- Holds a robot's two charging contacts on its steel rear wall and insulates them from it. A dock's sprung arm presses on them.
- Datum: the wall's outer face, midway between the contacts.
- Wall: 2.5 mm thick, with two 18.5 mm holes 64 mm apart. Two M4 nuts sit behind it at the same level, 112 mm apart.
- Copper contacts: heads 28 mm across and 7 mm thick, with level flats 24 mm apart; shanks 11.9 mm. An O-ring 9.5 × 1.5 lies in a groove 4 to 6 mm behind the head, 9.7 mm across at its root.
- A shoulder 18.1 mm behind the head takes an M8 nut, washer and terminal. Tightening the nut tries to turn the contact.
- 55 V, 10 A, in rain and road dirt.
- Room: 75 mm to each side, 30 mm up and down.
- 150 a year.

The block has to insulate, stay put in the wet and stop the contacts turning. Acetal takes up little water and mills cleanly, and 150 pieces do not pay for a mould.

It is 130 × 44 × 17 mm. Two bushes of 18 mm pass through the wall and end 3.5 mm behind it, so copper and steel stay 3.3 mm apart in the holes.

Each head sits in a pocket 5 mm deep and 24.2 mm high, which grips its flats. That keeps the contact level and holds it against the nut: 6 N m, which suits M8 in copper, presses the acetal at the ends of the flats with about 35 MPa, and it yields at some 65. In a pocket 2 mm deep it would be 87 MPa, and a spanner on the head would find no room beside the block for its handle. The head still stands 2 mm out of the block, to meet the dock's arm. From pocket floor to bush end is 18 mm, so the contact's shoulder stands 0.1 mm proud. The nut therefore clamps metal only, and creep of the plastic cannot loosen the joint.

The 12 mm bore squeezes the O-ring by 0.35 mm, and a 0.6 mm lead-in saves it from being cut. Counterbores 8 mm deep sink the M4 heads below the face and leave 9 mm under them, so that M4 × 16 screws reach through the nuts.

The model, in build123d:

```python
"""Charging block. Its bushes pass through the tub's wall at z = 0, where it is bedded in sealant. Its pockets hold the contacts by their flats."""

from build123d import *

SIDES = (-1, 1)
CLEARANCE = {2: 2.4, 3: 3.4, 4: 4.5, 5: 5.5, 6: 6.6, 8: 9}
CHARGE_BLOCK = (130, 44, 17)
CHARGE_PITCH = 64
CHARGE_SCREWS = 112
CHARGE_BUSH = (18, 6)
CONTACT_HEAD = (28, 7)
CONTACT_FLATS = 24
CONTACT_SINK = 5  # deep enough for the flats to hold the contact against its nut
CONTACT_SHANK = 12
DOWN = (Align.CENTER, Align.CENTER, Align.MAX)


def turned(profile):
    """A body of revolution about z from its (radius, z) outline."""
    with BuildPart() as part:
        with BuildSketch(Plane.XZ):
            Polygon(*profile, align=None)
        revolve(axis=Axis.Z)
    return part.part


def slab(outline, low, high):
    """An upright block on a (width, length, corner radius) outline."""
    with BuildPart() as part:
        with BuildSketch(Plane.XY.offset(low)):
            RectangleRounded(*outline)
        extrude(amount=high - low)
    return part.part


def counterbored(m, d, sink, depth):
    return turned([(0, 0), (d / 2, 0), (d / 2, -sink), (CLEARANCE[m] / 2, -sink), (CLEARANCE[m] / 2, -depth), (0, -depth)])


def cut(tool, *places):
    """Takes the tool out of the part being built, at each place."""
    with Locations(*places or [(0, 0, 0)]):
        add(tool, mode=Mode.SUBTRACT)


CHARGE_SPOTS = [(side * CHARGE_SCREWS / 2, 0) for side in SIDES]
CONTACT_SEAT, CONTACT_LEAD_IN = (CONTACT_HEAD[0] + 2, CONTACT_FLATS + 0.2, 4.5), 0.6

width, height, t = CHARGE_BLOCK
floor, r = t - CONTACT_SINK, CONTACT_SHANK / 2
with BuildPart() as part:
    add(slab((width, height, 8), 0, t))
    with GridLocations(CHARGE_PITCH, 0, 2, 1):
        Cylinder(CHARGE_BUSH[0] / 2, CHARGE_BUSH[1], align=DOWN)
        add(slab(CONTACT_SEAT, floor, t), mode=Mode.SUBTRACT)
        add(turned([(0, floor), (r + CONTACT_LEAD_IN, floor), (r, floor - CONTACT_LEAD_IN), (r, -CHARGE_BUSH[1]), (0, -CHARGE_BUSH[1])]), mode=Mode.SUBTRACT)
    cut(counterbored(4, 8, 8, t), *[(*spot, t) for spot in CHARGE_SPOTS])

result = part.part
```
